We need the floor of a shelf-carrying robot's welded frame, 200 a year, for indoor use. Datum: plate centre, x forward, y left.

- Bulkheads stand on it with inner faces at x = ±217, side walls with inner faces at y = ±171. Gussets at y = ±124 run out to x = ±252.
- Six 20 mm lift pillars, tapped M8, stand at (±128, ±144) and (±190, 0). Each presses with up to 2.9 kN, and their seats must lie in one plane.
- Four 14 mm spring posts, tapped M8, at (-160, -275), (109, -202) and half a turn round, each pull up with 380 N.
- Sprung wheel units fill x = -118 to 137 beyond y = -244, and half a turn round.
- These must come out downward: 100 mm pulleys at (±112, 0), a 40 mm idler at (-57, -56) that shifts by 4, and the screws of a 62 mm square motor at (173, 106). Endless belts tie the two pulleys together and the front one to the motor's, and come off along with them. A floor camera looks down through the plate's centre and needs 100 mm clear. A cover with a window for the camera closes the whole opening.
- Nothing may hang below the plate at pillars or posts.

The plate mostly carries pillar loads to the walls, 27 mm away. 2.9 kN x 27 mm is 78 N m; over a strip 60 wide and 8 thick that gives about 120 MPa, inside S235, which also welds easily.

It is laser-cut, because the outline is irregular and a die wouldn't pay at 200 a year. One opening joins the pulleys, idler and motor, with six M4 holes round it for the cover. The notches for the wheel units have 30 mm corners, since the posts pull close by. Tongues under the gussets give these a full foot to weld to.

Welding warps the plate, so the pillars' seats are milled afterwards: six spots, 24 across and 1 deep, in one plane. Pillar and post screws are countersunk from below, which keeps the underside flush. The long cut edges are broken by 0.3 for the paint.

The model, in CadQuery:

```python
"""Base plate."""

import math
import cadquery as cq

CLEAR = {3: 3.4, 4: 4.5, 5: 5.5, 6: 6.6, 8: 9, 10: 11, 12: 13.5}
SINK = {6: 13.44, 8: 17.92}  # ISO 10642 heads


def polar(r, angles, at=(0, 0)):
    return [(at[0] + r * math.cos(math.radians(a)), at[1] + r * math.sin(math.radians(a))) for a in angles]


def grid(x, y, at=(0, 0)):
    return [(at[0] + i * x, at[1] + j * y) for i in (-1, 1) for j in (-1, 1)]


def both(points):
    """The points, and the same half a turn about the robot's centre."""
    return [*points, *((-x, -y) for x, y in points)]


EDGE_BREAK = 0.3  # brushed onto the cut edges of sheets that are too long for the tumbler
BASE_T = 8
BASE_X = 228
BASE_Y = 296
WHEEL_NOTCH, WHEEL_NOTCH_R = (-135, 150, -232), 30  # from x, to x, inner y; its corners bear the pull of the posts
BELLY_R = 55
BELLY_HOLES = [(-157, -45), (0, -64), (157, -45), (173, 146), (0, 64), (-157, 45)]
SPOT_D, SPOT_DEPTH = 24, 1  # the lift's six seats, milled into one plane after welding
BULK_X = 222
GUSSET_Y = 124
GUSSET_FOOT = 30
CARRIER_Y = 244
CARRIER_X = (-118, 137)
BOSS_REACH = 42
POSTS = [(CARRIER_X[0] - BOSS_REACH, -275), (109, -CARRIER_Y + BOSS_REACH)]
MOTOR_CENTRES = 122.9
SCREW_X = 112
SCREWS = both([(SCREW_X, 0)])
IDLER = (-57, -56.5)
IDLER_THROW = 4
IDLER_D = 40
LIFT_MOTOR_ANGLE = 60
LIFT_MOTOR = polar(MOTOR_CENTRES, [LIFT_MOTOR_ANGLE], SCREWS[0])[0]
PILLARS = grid(128, 144) + both([(190, 0)])
GEARBOX_SQUARE = 62

brushed = True

x0, x1, y = WHEEL_NOTCH
plate = (
    cq.Workplane("XY")
    .rect(2 * BASE_X, 2 * BASE_Y)
    .extrude(BASE_T)
    .pushPoints(both([((x0 + x1) / 2, y - 50)]))
    .rect(x1 - x0, 100)
    .cutBlind(BASE_T)
    .pushPoints([(0, -GUSSET_Y), (0, GUSSET_Y)])
    .rect(2 * (BULK_X + GUSSET_FOOT + 6), 30)  # tongues under the gussets
    .extrude(BASE_T)
)


def inner(corner):
    return abs(abs(corner.Center().y) + y) < 0.01


plate = plate.edges("|Z").filter(lambda corner: not inner(corner)).fillet(6)
plate = plate.edges("|Z").filter(inner).fillet(WHEEL_NOTCH_R)

# The opening under the pulleys, the idler and the lift motor's screws.
# Two straight sides run from the round of the screw to the lift motor, at these angles from their centres.
motor_r = GEARBOX_SQUARE / 2 - 1
lean = math.degrees(math.asin((BELLY_R - motor_r) / MOTOR_CENTRES))
right = LIFT_MOTOR_ANGLE + lean - 90
left = LIFT_MOTOR_ANGLE - lean + 90
bend = (left - 90) / 2
arc_middle, arc_end = polar(BELLY_R, [(right - 90) / 2, right], SCREWS[0])
motor_right, motor_left = polar(motor_r, [right, left], LIFT_MOTOR)
corner = polar(BELLY_R / math.cos(math.radians(bend)), [90 + bend], SCREWS[0])[0]

plate = (
    plate.moveTo(-SCREW_X, -BELLY_R)
    .lineTo(SCREW_X, -BELLY_R)
    .threePointArc(arc_middle, arc_end)
    .lineTo(*motor_right)
    .lineTo(*motor_left)
    .lineTo(*corner)
    .lineTo(-SCREW_X, BELLY_R)
    .threePointArc((-SCREW_X - BELLY_R, 0), (-SCREW_X, -BELLY_R))
    .close()
    .cutBlind(BASE_T)
    .pushPoints([LIFT_MOTOR])
    .placeSketch(cq.Sketch().rect(GEARBOX_SQUARE, GEARBOX_SQUARE).vertices().fillet(8))
    .cutBlind(BASE_T)
    .pushPoints([IDLER])
    .circle(IDLER_D / 2 + IDLER_THROW)
    .cutBlind(BASE_T)
)

# The holes come after the edge break and stay sharp: screws and fittings cover them.
if brushed:
    plate = plate.faces("|Z").edges().chamfer(EDGE_BREAK)

top = cq.Workplane("XY", origin=(0, 0, BASE_T))
underside = cq.Workplane(cq.Plane(origin=(0, 0, 0), xDir=(1, 0, 0), normal=(0, 0, -1)))  # its y is reversed

result = (
    plate.copyWorkplane(top)
    .pushPoints(BELLY_HOLES)
    .hole(2 * 2)
    .copyWorkplane(top)
    .pushPoints(PILLARS)
    .hole(SPOT_D, SPOT_DEPTH)
    .copyWorkplane(underside)
    .pushPoints([(px, -py) for px, py in PILLARS + both(POSTS)])
    .cskHole(CLEAR[8], SINK[8], 90)
)
```
